Six posts hold an equipment plate above the deck of an uncrewed workboat, and carry parts of its conveyor on the way up. One design should serve all six places; that makes twelve a year.

- Foot: stands on a beam 20 mm wide, and is tied to it by brackets with M5 screws.
- Top: the underside of a 5 mm plate, 320 mm above the beam. One countersunk M5 × 16 screw comes down on the post's axis and must end flush.
- Sides: rails, plates and brackets are held by M5 screws at heights from 20 to 227 mm. Heights and faces differ from post to post.
- Load: in the worst case one post takes 150 N fore and aft, 95 mm above the beam.
- Sea spray and sun.

As the side fittings differ from post to post, drilled posts would become several different parts. Slot profile avoids that: M5 nuts slide to any height on any face, and one post fits everywhere. It is anodised aluminium 6063-T6, 20 × 20 mm like the beam below, sawn square to 320 mm.

The worst load gives 150 × 95 = 14,250 N mm at the foot. With a section modulus of about 730 mm³ that is 20 MPa, well below the alloy's yield of about 170 MPa.

At the top, the profile's 4.2 mm core is already the right size for an M5 tap. The screw passes 5 mm of plate and reaches 11 mm into the post, so the thread is 14 mm deep. That fixes the plate without a bracket, and leaves its upper face clear. The only work after sawing is this one tapped hole.

The part in CadQuery (millimetres):

```python
"""Tower post."""

import cadquery as cq

bar, bar_corner, bar_core = 20, 1, 4.2
slot = [(3.1, 10), (3.1, 8.2), (5.5, 8.2), (5.5, 6.6), (2.8, 3.9), (-2.8, 3.9), (-5.5, 6.6), (-5.5, 8.2), (-3.1, 8.2), (-3.1, 10)]
post_length = 320

post_tap = 14

post = (
    cq.Workplane("XY")
    .rect(bar, bar)
    .extrude(post_length)
    .edges("|Z")
    .chamfer(bar_corner)
)

groove = cq.Workplane("XY").polyline(slot).close().extrude(post_length)
for i in range(4):
    post = post.cut(groove.rotate((0, 0, 0), (0, 0, 1), 90 * i))

core = cq.Workplane("XY").circle(bar_core / 2).extrude(post_length)
tap = cq.Workplane("XY").workplane(offset=post_length - post_tap).circle(5 / 2).extrude(post_tap)

result = post.cut(core).cut(tap)
```
